In a small gripper each finger is held by a driven arm and, beside it, a pair of links that keep the jaw parallel. This is the link; one runs above and one below each finger.

- Pivots: at (0, 0) on the gripper's frame and (28, 5.25) mm on the finger, y pointing outward.
- At each pivot the link is clamped against the end of a brass bush, 4.46 mm outside and 3.1 mm bore, by an M3 screw. The bush turns in the frame or finger; the link does not turn on the bush.
- Force along the line of the pivots: up to 30 N, push or pull.
- The driven arm leaves 7 mm free on the inner side of that line; the outer side is open.
- Below one of the two fingers the servo's seat, part of the frame, is level with the link. It lies 5.75 mm inward of the frame's pivot, and with the jaws shut its corner is only 2.9 mm from that line, 11 mm along from the pivot.
- Students see and touch it, in dry rooms.
- 400 a year, all alike.

A flat link with two holes is sheet work. I laser cut it from 3 mm white acetal and drill the holes afterwards, since their distance of 28.5 mm keeps the jaw parallel. They are 3.1 mm, the same as the bush's bore, so the link seats on the bush's end and the screw clamps the two together.

The strip is 7.5 mm wide with round ends, which leaves 2.2 mm of plastic round each hole and takes up 3.75 mm of the 7 mm on the inner side. It has a knee toward the outside, its corner at (7.5, 6.7) before rounding. The link beside the servo's seat needs it: with the jaws shut, a straight strip would run 0.8 mm into the seat's corner. This one passes the corner by 3.4 mm, and its round end clears the seat by 2 mm.

That knee lies about 5 mm off the line of force, so 30 N bends it with some 150 N mm. On a straight section of 3 x 7.5 mm that would be under 7 MPa with the direct load included. The inside of the knee has a radius of only 1 mm, and the curved-beam formula gives some 15 MPa there, still light for acetal. The outline is flat and unhanded, so turning it over serves the other finger.

The part in CadQuery (millimetres):

```python
"""Finger link."""

import cadquery as cq

LINK_T = 3
LINK_W = 7.5
CRANK, LINK_KNEE = (28, 5.25), (7.5, 6.7)
BUSH_BORE = 3.1

middle = cq.Wire.makePolygon([(0, 0), LINK_KNEE, CRANK]).fillet(LINK_W / 2 + 1)

link = (
    cq.Workplane("XY")
    .add(middle)
    .toPending()
    .offset2D(LINK_W / 2)
    .extrude(LINK_T)
    .faces(">Z")
    .workplane(origin=(0, 0, 0))
    .pushPoints([(0, 0), CRANK])
    .hole(BUSH_BORE)
)

result = link
```
